In a 400 V class servo motor, each side of every stator tooth needs insulation between the coil and the earthed iron. Measured from the motor axis along the tooth's middle, the iron to cover runs from the tip's shoulder at 37.5 mm, along the tooth's flank 6 mm off its middle, to the yoke at 57 mm. The shoulder's iron ends 8.3 mm off the tooth's middle, at the slot's open mouth, but at both shoulder and yoke the cover must reach the slot's middle plane, which lies 15° round and holds a 0.25 mm separator. The core is 152.4 mm long, surface paths at its ends should be at least 3 mm, the coil is wound in place at up to class H temperatures, and 72,000 liners are needed a year.

Every tenth of insulation takes room from copper, so the liner is a 0.25 mm film: PPSU slot film sold for 180 °C, with that rating to be confirmed. A flat blank cut on a steel-rule die and creased hot along four lines gives the shape at 72,000 a year.

The film covers the tip's shoulder, the flank and the yoke in one piece, so no joint faces the iron. It is 158.4 mm long and stands 3 mm past the core at each end for the surface path.

At the slot's middle plane the edges don't stop. Two flaps of about 5 mm stand open while the coil is wound, then fold over it and lie against the separator. That lengthens the path from the coil's side round to the iron.

CAD program (build123d, mm):

```python
"""Slot liner."""

import math
from build123d import *

STACK = 152.4
SEGMENTS = 12
TIP_X = 37.5
YOKE_X = 57
TOOTH_HALF = 6
FILM, LINER_OVER, LINER_FLAP = 0.25, 3, 5  # 3 of creepage to the iron at the ends, over 6 round the flaps


def outline(corners, plane=Plane.XY):
    """A sketch through corners (u, v) or (u, v, radius)."""
    with BuildSketch(plane) as sketch:
        with BuildLine():
            Polyline([c[:2] for c in corners], close=True)
        make_face()
        for u, v, radius in (c for c in corners if len(c) == 3):
            fillet(sketch.vertices().sort_by_distance((u, v, 0))[0], radius)
    return sketch.sketch


SLOT_ANGLE = 180 / SEGMENTS


def liner_face(inset):
    """The liner's face on the iron, or a face inset from it: flap, tooth tip, tooth, yoke and flap. The flaps lie against the separator."""
    slope, off = math.tan(math.radians(SLOT_ANGLE)), FILM / 2 + 0.03 + inset
    flap = lambda x: (x, x * slope - off / math.cos(math.radians(SLOT_ANGLE)))
    tip, yoke, tooth, r = TIP_X + inset, YOKE_X - inset, TOOTH_HALF + inset, 2 * FILM - inset
    shift = inset * math.sin(math.radians(SLOT_ANGLE))
    return [flap(TIP_X + LINER_FLAP + shift), (*flap(tip), r), (tip, tooth, r), (yoke, tooth, r), (*flap(yoke), r), flap(YOKE_X - LINER_FLAP + shift)]


with BuildPart() as liner:
    extrude(outline(liner_face(0) + liner_face(FILM)[::-1]), STACK / 2 + LINER_OVER, both=True)

result = liner.part
```
